In our pool robot, 300 L/min rises through a felt bag and then round a sealed motor box. When the bag chokes, it is pushed up against the box and closes the way. Design the piece that holds it off.

Datum: robot centre, floor level.
- Bag: flat top at z 66 out to y ±52, then rising outward at 45° to z 92. It is 245 mm long in x.
- Box: underside at z 80, edge flange at y ±62 from z 91.6 up.
- Fixing bosses: end at z 72.5, at x ±120, y 0, with pilot holes for 2.9 mm screws.
- Three rests: end at z 72.8, at x -56, 0 and 56, from y -38 to 38.

Allow for 0.05 bar over the whole surface, upward. Chlorinated water. 10,000 a year.

Polypropylene resists pool water, whose dilute chlorine attacks it only slowly, and a flat slotted tray moulds without slides. The floor lies at z 70, 4 mm over the bag, and is 264 mm long, so the bag cannot fold round its ends. Two wings rise at 45° and follow the bag's flanks past the box's flange.

The floor has 80 slots of 9 x 14 mm, and each wing has 16 more. Together they open about 13,000 mm², so 5 L/s passes at 0.4 m/s.

The rests do most of the carrying, so 2.5 mm of thickness is enough. Near the middle the longest span is 64 mm, from rest to screw; the wings stiffen the corners, which no rest holds. A 5 mm bar there takes the load of a 19 mm strip: 49 N mm on 5.2 mm³, or 9 MPa. Two holes take the screws at x ±120.

CAD program (build123d, mm):

```python
"""Screen."""

import math
from build123d import *

DRAFT = 1
SMALL_CLEAR_D = 3.3
SCREEN_X, SCREEN_Y, SCREEN_Z, SCREEN_WING, SCREEN_T, SCREEN_SCREW_X = 132, 50, 70, 19, 2.5, 120
SLOT = (9, 14)
SLOT_PITCH = (14, 19)
SLOTS = (16, 5)
SIGNS = (1, -1)


def slope(degrees):
    return math.tan(math.radians(degrees))


def peg(d, z0, z1, draft=0, at=(0, 0), on=Plane.XY):
    """A round body or hole: d across at z0, narrowing by its draft toward z1."""
    base, high = Plane((*at, z0), z_dir=(0, 0, z1 - z0)), abs(z1 - z0)
    return on.location * (Solid.make_cone(d / 2, d / 2 - high * slope(draft), high, base) if draft else Solid.make_cylinder(d / 2, high, base))


def prism(points, z0, z1, draft=0, on=Plane.XY):
    """A polygon, given anticlockwise at z0, that narrows by its draft toward z1."""
    shrink, top = abs(z1 - z0) * slope(draft), []
    for a, b, c in zip(points[-1:] + points, points, points[1:] + points[:1]):
        m, n = (Vector(p[1] - q[1], q[0] - p[0]).normalized() for p, q in ((a, b), (b, c)))
        top.append(Vector(*b, z1) + (m + n) * (shrink / (1 + m.dot(n))))
    low = [Vector(*p, z0) for p in points]
    sides = [[low[k - 1], low[k], top[k], top[k - 1]] for k in range(len(low))]
    return on.location * Solid(Shell([Face(Wire.make_polygon(loop)) for loop in [low, top, *sides]])).fix()


def block(x0, x1, y0, y1, z0, z1, draft=0, on=Plane.XY):
    """A rib, lug or window: that size at z0, narrowing by its draft toward z1."""
    (x0, x1), (y0, y1) = sorted((x0, x1)), sorted((y0, y1))
    return prism([(x0, y0), (x1, y0), (x1, y1), (x0, y1)], z0, z1, draft, on)


def cut(shapes):
    add(shapes, mode=Mode.SUBTRACT)


def screen_section(z, reach):
    """Half of the screen's floor at z with its wing, seen along x: the knee and the wing's tip."""
    knee = SCREEN_Y - (z - SCREEN_Z) * slope(22.5)
    return [(knee, z), (knee + reach, z + reach)]


under, over = screen_section(SCREEN_Z, SCREEN_WING), screen_section(SCREEN_Z + SCREEN_T, SCREEN_WING - SCREEN_T * (1 - slope(22.5)) + 0.6)
outline = [(-a, b) for a, b in under[::-1]] + under + over[::-1] + [(-a, b) for a, b in over]
with BuildPart() as screen:
    add(prism(outline, -SCREEN_X, SCREEN_X, on=Plane.YZ))
    add(block(-SCREEN_X, SCREEN_X, -90, 90, SCREEN_Z, SCREEN_Z + 30, DRAFT), mode=Mode.INTERSECT)
    with GridLocations(*SLOT_PITCH, *SLOTS):
        cut(block(-SLOT[0] / 2, SLOT[0] / 2, -SLOT[1] / 2, SLOT[1] / 2, SCREEN_Z, SCREEN_Z + SCREEN_T, -DRAFT))
    with GridLocations(SLOT_PITCH[0], 0, SLOTS[0], 1):
        cut([block(-SLOT[0] / 2, SLOT[0] / 2, s * (SCREEN_Y + 3), s * (SCREEN_Y + SCREEN_WING - 6), SCREEN_Z, SCREEN_Z + SCREEN_WING, -DRAFT) for s in SIGNS])
    cut([peg(SMALL_CLEAR_D, SCREEN_Z, SCREEN_Z + SCREEN_T, at=(s * SCREEN_SCREW_X, 0)) for s in SIGNS])

result = screen.part
```
